This body of a 100 kN indoor press actuator ties the frame to the thrust unit and guides the ram; 120 a year. Measured rearward from the frame's seat (mm): a flange bored 175.1 lies at 0 to 20, the frame's 185 bore ahead, a 148 bush at −28 to 52, and a front ring (spigot 147.9 x 4, four M5 on 158) at −32; the 135 ram's 144.4 head stops at 67, its 144.95 guide slides from 223 to 593, and two keys 19.7 wide, 77.5 high on a 135°/315° line 2.5 off-axis toward 225°, enter from behind and reach 74; the sensor (lip 146.96 x 5, twelve M8 on 161) closes 637, and the thrust unit's 146 cover stands inside from 621. It takes ±100 kN, 440 kN in a crash and 354 N m, and carries an 8 mm switch probe (457/135°, M4 28 apart), amplifier (300/0°, M5 58 apart), M8x1 nipples (40/0°, 370/210°, 515/45°), G1/2 breather (612/15°) and M5 clips (460/310°, 468.5/40°).

The tube has to carry 100 kN along its length and still give the ram a true bore. I turn it from S355, which welds well to the flange, relieve it and hone the 145 mm bore. The outside is 175 mm. The weakest ring is the 160 mm groove behind the stop, where 100 kN / 3,950 mm² gives 25 N/mm², and a crash of 440 kN gives 111 N/mm². The groove is needed because hone and keyway cutter must run out somewhere.

A 185 mm collar, 5 mm long, centres the body in the frame and backs the flange, so the push does not pass through the weld. Inside, a 136 mm collar stops the ram's head at 63 N/mm² under full force. A 142 mm recess behind the bush lets a puller grip it.

The rear opens to 147 mm for the sensor's lip and the thrust unit's 146 mm cover, with a cone that leads the ram in. Both keyways run out through this end. Fittings sit on flats and spot faces 86.5 mm from the axis.

The part in CadQuery (millimetres):

```python
"""Housing tube.

z runs rearward from the tube's front face, which lies 32 ahead of the frame's seat; names in _Y are measured from that seat.
Angles run from x toward y, and y points down.
"""

import math
import cadquery as cq

STROKE = 330
OVERTRAVEL = 2  # from each end of the stroke to its buffer; the drive's absolute encoder keeps the limits
BUFFER_T = 15
EXTENSION = 94
LEAD = 20  # right hand
EDGE = 0.5
LEAD_IN = 1.5
PITCH = {3: 0.5, 4: 0.7, 5: 0.8, 6: 1, 8: 1.25, 10: 1.5, 12: 1.75}
TAP_DRILL = {3: 2.5, 4: 3.3, 5: 4.2, 6: 5, 8: 6.8, 10: 8.5, 12: 10.2}
COUNTERBORE = {4: (8, 4.5), 5: (9.5, 5.5), 6: (11, 6.5), 8: (14, 9), 10: (17, 11), 12: (20, 13)}  # diameter, depth
TUBE_D, TUBE_L, TUBE_Y = 175, 669, -32
PILOT_D, PILOT_L = 185, 5  # centres the unit in the press frame, and backs the flange
BORE = 145
RUN_OUT_D, RUN_OUT_W, RUN_OUT_FILLET = 160, 20, 0.8  # the hone and the keyways end in this groove
REAR_BORE, REAR_BORE_L, STEP_L = 147, 37, 3  # takes the sensor's lip; its cone leads the ram's head and guide ring in
STOP_BORE, STOP_T = 136, 15  # the ram's head lands on this collar behind the bush, with 63 N/mm2 at full force
BUSH_RECESS_D, BUSH_RECESS = 142, 3  # a puller grips the bush here
KEYWAY_AT, GUIDE_KEY_OFFSET = 135, 2.5  # one lies under the home switch; their line passes beside the axis, so that the ram goes in one way only
KEYWAY_W, KEYWAY_R = 20, 78  # H9
PAD_R = TUBE_D / 2 - 1  # seats of the fittings
NIPPLE_Y, NIPPLE_AT, NIPPLE_SEAT = 370, 210, 14
NIPPLE_THREAD = (8, 1)
BREATHER_Y, BREATHER_AT, BREATHER_SEAT = 612, 15, 30  # behind the guide ring's travel
BREATHER_THREAD = (20.96, 1.814)
RING_T = 13
RING_CIRCLE, RING_SCREWS, RING_SCREW = 158, 4, (5, 16)
RING_SPIGOT = 4
BUSH_D, BUSH_L = 148, 80
BUSH_GROOVES = (16, 42, 68)  # the last is fed, and the ram carries grease on to the others
BUSH_Y = TUBE_Y + RING_SPIGOT
STOP_Y = BUSH_Y + BUSH_L + STOP_T
BUSH_HOLE_AT = 0
RAM_Y = -230
RAM_L = 730
RAM_IN, RAM_OUT = -EXTENSION - OVERTRAVEL, STROKE - EXTENSION + OVERTRAVEL
GUIDE_L = 30
SNAP_RING_Z = RAM_L - 6
GUIDE_Z = SNAP_RING_Z - GUIDE_L
GUIDE_GROOVE_Z = GUIDE_L / 2  # leads grease round to both keyways
SENSOR_Y, SENSOR_T = TUBE_Y + TUBE_L, 28
HUB_Z = 5
PLATE_T = 15
REAR_CIRCLE, REAR_SCREWS, REAR_SCREW = 161, 12, (8, 50)  # keyways and breather each lie between two of them
BEARING_W = 27
BEARINGS = 4
STACK_L = BEARINGS * BEARING_W
COVER_T = 21
COVER_SPIGOT = 3
COVER_Y = SENSOR_Y + HUB_Z - COVER_T
BEARING_Y = COVER_Y - COVER_SPIGOT - STACK_L
CARRIER_FLOOR = 15
REAR_BUFFER_Y = BEARING_Y - CARRIER_FLOOR - BUFFER_T
END_RING_T = 3
NUT_L = 210
NUT_Y = REAR_BUFFER_Y + RAM_IN - NUT_L
FRONT_BUFFER_Y = NUT_Y - END_RING_T - RAM_OUT - BUFFER_T
SCREW_Y = FRONT_BUFFER_Y + BUFFER_T - 1  # where the ball screw's track begins
GREASE_TURNS = 19.5  # from the track's start: the half turn puts the nut's hole in the middle of a land
GREASE_HOLE_Z = SCREW_Y + LEAD * (GREASE_TURNS + NIPPLE_AT / 360) - RAM_Y
GREASE_STROKE = round(RAM_Y + GREASE_HOLE_Z - NIPPLE_Y)
NIPPLES = [(NIPPLE_Y, NIPPLE_AT), (BUSH_Y + BUSH_GROOVES[-1], BUSH_HOLE_AT),
           (RAM_Y + GUIDE_Z + GUIDE_GROOVE_Z - GREASE_STROKE, KEYWAY_AT - 90)]
SWITCH_Y, SWITCH_AT, SWITCH_SIZE = 457, KEYWAY_AT, (40, 12, 7)
SWITCH_SPAN, SWITCH_SCREW = 28, (4, 8)
PROBE_HOLE_D = 8.2
PROBE_SEAL_SEAT = (10.5, 2)
PROBE_SEAL_MOUTH = PROBE_SEAL_SEAT[0] + 2 * EDGE  # the countersink leads the ring in, and the probe's tapered tip then opens it
CLIP_T = 0.8
CLIP_REACH = 11.5
CLIP_SCREW = (5, 8)
CLIP_LEGS = 2 * CLIP_T + 0.2
CLIPS = [(460, 310, -90), (SWITCH_Y + CLIP_REACH, 40, 180)]  # station, angle, turn
BOX_Y, BOX_AT = 300, 0
BOX_L = 90
BOX_FLOOR = 4
BOX_SCREW, BOX_SPAN = (5, 12), 58
SEALING_RING_T = 1
BOX_GRIP = BOX_FLOOR + SEALING_RING_T
PAD_W, SWITCH_PAD_L, BOX_PAD_L, CLIP_PAD_L = 50, SWITCH_SIZE[0] + 2, BOX_L + 2, 36  # flats milled across the tube
UP = (True, True, False)


def radial(z, angle, r):
    """A place on a round piece, with z outward and x forward."""
    x, y = math.cos(math.radians(angle)), math.sin(math.radians(angle))
    return cq.Workplane(cq.Plane(origin=(r * x, r * y, z), xDir=(0, 0, -1), normal=(x, y, 0)))


def tube_pad(y, angle):
    return radial(y - TUBE_Y, angle, PAD_R)


def grip(screw, thickness):
    """What a counterbore leaves under a screw's head."""
    return thickness - COUNTERBORE[screw[0]][1]


def thread_depth(screw, clamped):
    """The tap goes two pitches past the screw's tip."""
    return math.ceil(screw[1] - clamped + 2 * PITCH[screw[0]])


def turned(*points):
    """A turned piece, from (diameter, z) pairs."""
    return cq.Workplane("XZ").polyline([(d / 2, z) for d, z in points]).close().revolve(360, (0, 0, 0), (0, 1, 0))


def placed(places, piece):
    """The piece at each point of a workplane."""
    return places.eachpoint(lambda place: piece.val().moved(place), True)


def tapped(d, depth):
    """The room of a tapped hole below z = 0, drilled three pitches deeper.

The switch's two and the clip's at 310 degrees break into a keyway: thread locker on their screws seals them. The others are blind.
"""
    core, floor = TAP_DRILL[d], depth + 3 * PITCH[d]
    return turned((0, 0), (d, 0), (d, -depth), (core, -depth), (core, -floor), (0, -floor - 0.3 * core))


flange_z, seat_z, stop_z = -TUBE_Y, RING_SPIGOT + BUSH_L, STOP_Y - TUBE_Y
wall, step_z = PAD_R - BORE / 2 + 1, TUBE_L - REAR_BORE_L
tube = turned(
    (BUSH_D + 2 * EDGE, 0), (TUBE_D - 2 * EDGE, 0), (TUBE_D, EDGE), (TUBE_D, flange_z - PILOT_L),
    (PILOT_D - 2, flange_z - PILOT_L), (PILOT_D, flange_z - PILOT_L + 1), (PILOT_D, flange_z), (TUBE_D, flange_z),
    (TUBE_D, TUBE_L - EDGE), (TUBE_D - 2 * EDGE, TUBE_L), (REAR_BORE + LEAD_IN, TUBE_L), (REAR_BORE, TUBE_L - LEAD_IN),
    (REAR_BORE, step_z), (BORE, step_z - STEP_L),
    (BORE, stop_z + RUN_OUT_W + LEAD_IN), (BORE + 2 * EDGE, stop_z + RUN_OUT_W), (RUN_OUT_D, stop_z + RUN_OUT_W), (RUN_OUT_D, stop_z),
    (STOP_BORE + 2 * EDGE, stop_z), (STOP_BORE, stop_z - EDGE), (STOP_BORE, seat_z + BUSH_RECESS), (BUSH_RECESS_D, seat_z + BUSH_RECESS),
    (BUSH_RECESS_D, seat_z), (BUSH_D, seat_z), (BUSH_D, 2 * EDGE))
tube = tube.edges("%CIRCLE").filter(lambda edge: math.isclose(edge.radius(), RUN_OUT_D / 2)).fillet(RUN_OUT_FILLET)

# both keyways, open to the rear, where the keys come in
tube = tube.cut(
    cq.Workplane("XY", origin=(0, 0, stop_z + RUN_OUT_W))
    .transformed(rotate=(0, 0, KEYWAY_AT + 90))
    .moveTo(GUIDE_KEY_OFFSET, 0)
    .rect(KEYWAY_W, 2 * KEYWAY_R)
    .extrude(TUBE_L - stop_z - RUN_OUT_W)
)

ring_holes = cq.Workplane("YX").polarArray(RING_CIRCLE / 2, 0, 360, RING_SCREWS)
tube = tube.cut(placed(ring_holes, tapped(RING_SCREW[0], thread_depth(RING_SCREW, grip(RING_SCREW, RING_T)))))
rear_holes = cq.Workplane("XY", origin=(0, 0, TUBE_L)).polarArray(REAR_CIRCLE / 2, 0, 360, REAR_SCREWS)
tube = tube.cut(placed(rear_holes, tapped(REAR_SCREW[0], thread_depth(REAR_SCREW, grip(REAR_SCREW, PLATE_T) + SENSOR_T))))

for places, seat, thread in ((NIPPLES, NIPPLE_SEAT, NIPPLE_THREAD), ([(BREATHER_Y, BREATHER_AT)], BREATHER_SEAT, BREATHER_THREAD)):
    for place in places:  # spot-faced ports
        tube = tube.cut(tube_pad(*place).circle(seat / 2).extrude(2))
        tube = tube.cut(tube_pad(*place).circle(thread[0] / 2).extrude(-wall))

pad = tube_pad(SWITCH_Y, SWITCH_AT)
probe_hole = turned(
    (0, 0), (PROBE_SEAL_MOUTH, 0), (PROBE_SEAL_SEAT[0], -EDGE), (PROBE_SEAL_SEAT[0], -PROBE_SEAL_SEAT[1]),
    (PROBE_HOLE_D, -PROBE_SEAL_SEAT[1]), (PROBE_HOLE_D, -wall), (0, -wall))
switch_hole = tapped(SWITCH_SCREW[0], thread_depth(SWITCH_SCREW, grip(SWITCH_SCREW, SWITCH_SIZE[2])))
tube = tube.cut(pad.box(SWITCH_PAD_L, PAD_W, 2, centered=UP))
tube = tube.cut(placed(pad, probe_hole))
tube = tube.cut(placed(pad.rarray(SWITCH_SPAN, 1, 2, 1), switch_hole))

pad = tube_pad(BOX_Y, BOX_AT)
tube = tube.cut(pad.box(BOX_PAD_L, PAD_W, 2, centered=UP))
tube = tube.cut(placed(pad.rarray(BOX_SPAN, 1, 2, 1), tapped(BOX_SCREW[0], thread_depth(BOX_SCREW, BOX_GRIP))))

for y, angle, _ in CLIPS:
    pad = tube_pad(y, angle)
    tube = tube.cut(pad.box(CLIP_PAD_L, PAD_W, 2, centered=UP))
    tube = tube.cut(placed(pad, tapped(CLIP_SCREW[0], thread_depth(CLIP_SCREW, CLIP_LEGS))))

result = tube
```
